- Holds a short idle roller just outside the end plate of a conveyor deck, where pallets cross to the next machine.
- Datum: the roller's axis at mid-length; "inboard" is toward the deck.
- Roller: 50 mm across. Its fixed shaft is 158 mm long with an M6 thread in each end.
- End plate: 3 mm thick, outer face 10 mm inboard. Its window is 165 mm wide, with the lower edge 28 mm below the axis.
- Ledge behind the plate: upper face 64 mm below the axis, reaching 40 mm inboard. It has 6.6 mm holes 28 mm inboard and 52 mm to each side; screws enter from below.
- A stiffening bar passes above; its underside is 10 mm above the axis.
- Load: 850 N downward on the roller.
- In view, in a cleanroom; 80 a year.

The roller stands outside the plate while its fixing lies inside and 64 mm lower, so the bracket has to pass through the window. A U does that: a foot on the ledge and two cheeks that reach out to the shaft's ends. It is 3 mm stainless 304, laser cut with two bends, polished and passivated.

The cheeks are 158 mm apart inside, to suit the shaft, and 164 mm outside, which leaves 0.5 mm to each side of the window. An M6 screw through each cheek holds the shaft.

I step the cheeks so that they stand on the window's lower edge. The plate then takes the load close to the roller, and the foot only has to hold the bracket down. Each cheek carries 425 N about 10 mm out. Where it leaves the plate it is 23 mm high, which gives 16 MPa. Two M6 clinch nuts in the foot take the screws from below, where no spanner could hold a loose nut.

The model, in build123d:

```python
"""Lead-in bracket. About the roller's axis. Its foot is screwed to the end plate's return; its cheeks reach out through the window and stand on its edge."""

from itertools import pairwise
from build123d import *

CLEAR = {3: 3.4, 4: 4.5, 5: 5.5, 6: 6.6, 8: 9, 10: 11}  # ISO 273 medium
BEND_R = {1: 1, 1.5: 1.5, 2: 2, 3: 4, 4: 5}  # inside radius for each sheet thickness
WALL = 3
CLINCH_HOLE = {4: 5.4, 5: 6.4, 6: 8.7}
DECK_Z = 457
DECK_X = 550
ROLLER_D = 50
ROLLER_Z = 525
RIM_T = 2
CAP_GAP = 3
RETURN_X = 520
LEAD_X = 560
LEAD_Z = ROLLER_Z - 1
LEAD_TUBE = 148
LEAD_FOOT_X, LEAD_FOOT_Y = 532, 52
LEAD_SPAN = LEAD_TUBE + 2 * (RIM_T + CAP_GAP)


def level(z):
    """Sketch in x and y; the normal points up."""
    return Plane.XY.offset(z)


def across(x):
    """Sketch in y and z; the normal is +x."""
    return Plane.YZ.offset(x)


def along(y):
    """Sketch in x and z; the normal is -y."""
    return Plane.XZ.offset(-y)


def outline(plane, corners):
    """A polygon; a corner (u, v, r) is rounded."""
    if sum(a[0] * b[1] - a[1] * b[0] for a, b in pairwise([*corners, corners[0]])) < 0:
        corners = corners[::-1]
    with BuildSketch(plane) as sketch:
        Polygon(*(c[:2] for c in corners), align=None)
        for u, v, r in (c for c in corners if len(c) == 3):
            fillet(sketch.vertices().sort_by_distance((u, v, 0))[0], r)
    return sketch.sketch


def folded(plane, line, t):
    """Section of a bent sheet: the metal lies left of the line, and each corner is a bend."""
    path = [Vector(p) for p in line]
    lefts = [(b - a).normalized().rotate(Axis.Z, 90) for a, b in pairwise(path)]
    this, other = [line[0]], [tuple(path[0] + lefts[0] * t)[:2]]
    for p, (a, b) in zip(path[1:-1], pairwise(lefts)):
        q, outer = p + (a + b) * (t / (1 + a.dot(b))), a.cross(b).Z > 0
        this.append((p.X, p.Y, BEND_R[t] + t * outer))
        other.append((q.X, q.Y, BEND_R[t] + t * (not outer)))
    return outline(plane, [*this, line[-1], tuple(path[-1] + lefts[-1] * t)[:2], *other[::-1]])


def drill(plane, spots, d, depth):
    """Holes at the spots of a plane, reaching depth to both sides of it."""
    with Locations(plane), Locations(*spots):
        Hole(d / 2, depth)


sill, face, half, foot, bend = -ROLLER_D / 2 - 3, LEAD_X - DECK_X, LEAD_SPAN / 2 + WALL, DECK_Z + WALL - LEAD_Z, BEND_R[WALL] + WALL
toe, heel, knee = face + bend, LEAD_X - RETURN_X, foot + 16
with BuildPart() as part:
    extrude(folded(across(toe), [(-half, knee), (-half, foot), (half, foot), (half, knee)], WALL), heel - toe)
    for y in (half, WALL - half):
        extrude(outline(along(y), [(-10, -10, 8), (face, -14), (face, sill), (toe, sill), (toe, knee), (heel, knee), (face + 18, 9, 3), (-10, 9, 8)]), WALL)
    drill(along(0), [(0, 0)], CLEAR[6], half)
    drill(level(foot), [(LEAD_X - LEAD_FOOT_X, y) for y in (-LEAD_FOOT_Y, LEAD_FOOT_Y)], CLINCH_HOLE[6], WALL)

result = part.part
```
